Along the back edge of a furnace shutter's lift plate run five hoses of Ø4 and four twisted leads of Ø2.7, which five holders must keep in order while the plate moves up and down by 15 mm. Each holder has two M3 threads in the edge, 16 apart and 5 below the plate's top; nothing may stand above that top, since a fixed plate comes within 2 mm of it, and a crank's tail sweeps under the row with its upper face 34 mm below the same top. The holders bear only the lines' weight and pull, may not chafe them or shed dust in the clean room, and are needed at 600 a year.

The height between the two limits is 34 mm. The holder uses 31, from the plate's top down, and passes the crank's tail by 3.

Five hoses in a straight column with the same walls between them would need 4 x 5.66 = 22.6 between the first and last centres. I stagger them by 4 mm, which brings this down to 16. The straight column would be 6.6 longer and reach into the tail's path. The leads lie above, in a square of four.

All lines pass through closed holes, 4.2 and 2.8 wide, so none can jump out as the plate moves. Acetal is smooth against hoses and insulation, but at the end of the row the hoses bend over the holes' mouths with each stroke, and sharp mouths would chafe them. So all nine holes are rounded by 0.3 at both ends; that still leaves 0.2 of flat between the leads' mouths. I mill it, as I take 600 a year to be too few for a mould.

The body is 8 wide and 13 deep. Its screw ears are only 2 thick: a button head then ends 3.65 from the edge, just under the nearest lead at 3.85.

The model, in build123d:

```python
"""Hose holder. As built, z = 0 is its lower end, 31 below the lift plate's top, and y = 0 is the plate's edge."""

import math
from build123d import *

CLEAR = {2: 2.4, 3: 3.4, 4: 4.5, 5: 5.5, 6: 6.6, 8: 9}
SMALL_CORNER = 4.5
LIFT_Y = (-52, 42)
LIFT_Z = 150
LIFT_T = 10
LIFT_TOP = LIFT_Z + LIFT_T
HOSE_D = 4
PAIR_D = 2.7
PAIR_PITCH = 3.6
HOLDER_T = 8
HOLDER_DEPTH = 13
HOLDER_Z = 129
HOLDER_EAR = 2
HOLDER_SCREWS = 16
HOLDER_MOUTH = 0.3  # rounding of the line holes, at both ends
LINE_Y, LOOM_Z, HOSE_Z, HOSE_STAGGER = 49, 155.5, 149, 2
HOSE_ROWS = [(LINE_Y + (-1) ** k * HOSE_STAGGER, HOSE_Z - k * HOSE_D) for k in range(5)]  # staggered, so that the crank's tail passes under the holders
HIGH = (Align.CENTER, Align.CENTER, Align.MAX)


def facing(at, way):
    """A place whose z points out of a face."""
    return Location(Plane(origin=at, z_dir=way))


def circle(d, count, start=0, at=(0, 0)):
    turns = [math.radians(start + 360 * k / count) for k in range(count)]
    return [(at[0] + d / 2 * math.cos(a), at[1] + d / 2 * math.sin(a)) for a in turns]


def square(side, at=(0, 0)):
    return circle(side * math.sqrt(2), 4, 45, at)


HOLDER_SEATS = {HOSE_D + 0.2: [(y - LIFT_Y[1], z - HOLDER_Z) for y, z in HOSE_ROWS], PAIR_D + 0.1: square(PAIR_PITCH, (LINE_Y - LIFT_Y[1], LOOM_Z - HOLDER_Z))}


def drill(d, depth):
    """A hole at each of the current places."""
    Cylinder(d / 2, depth, align=HIGH, mode=Mode.SUBTRACT)


def corners(sketch, *points):
    """The sketch's corners nearest to the points."""
    return [sketch.vertices().sort_by_distance((*p, 0))[0] for p in points]


height = LIFT_TOP - HOLDER_Z
with BuildPart() as holder:
    with BuildSketch(Plane.XZ) as foot:
        with Locations((0, height)):
            Rectangle(HOLDER_T, height, align=(Align.CENTER, Align.MAX))
            Rectangle(HOLDER_SCREWS + 8, LIFT_T, align=(Align.CENTER, Align.MAX))
        fillet(corners(foot, *circle(HOLDER_T, 2, 0, (0, height - LIFT_T))), SMALL_CORNER)
    extrude(amount=-HOLDER_EAR)
    Box(HOLDER_T, HOLDER_DEPTH, height, align=(Align.CENTER, Align.MIN, Align.MIN))
    with Locations(*[facing((x, HOLDER_EAR, height - LIFT_T / 2), (0, 1, 0)) for x, _ in circle(HOLDER_SCREWS, 2)]):
        drill(CLEAR[3], HOLDER_EAR)
    for d, seats in HOLDER_SEATS.items():
        with Locations(*[facing((HOLDER_T / 2, y, z), (1, 0, 0)) for y, z in seats]):
            drill(d, HOLDER_T)
    mouths = [edge for edge in holder.edges().filter_by(GeomType.CIRCLE) if abs(edge.center().X) < HOLDER_T / 2 + 0.1]
    fillet(mouths, HOLDER_MOUTH)  # the hoses bend over these with each stroke

result = holder.part
```
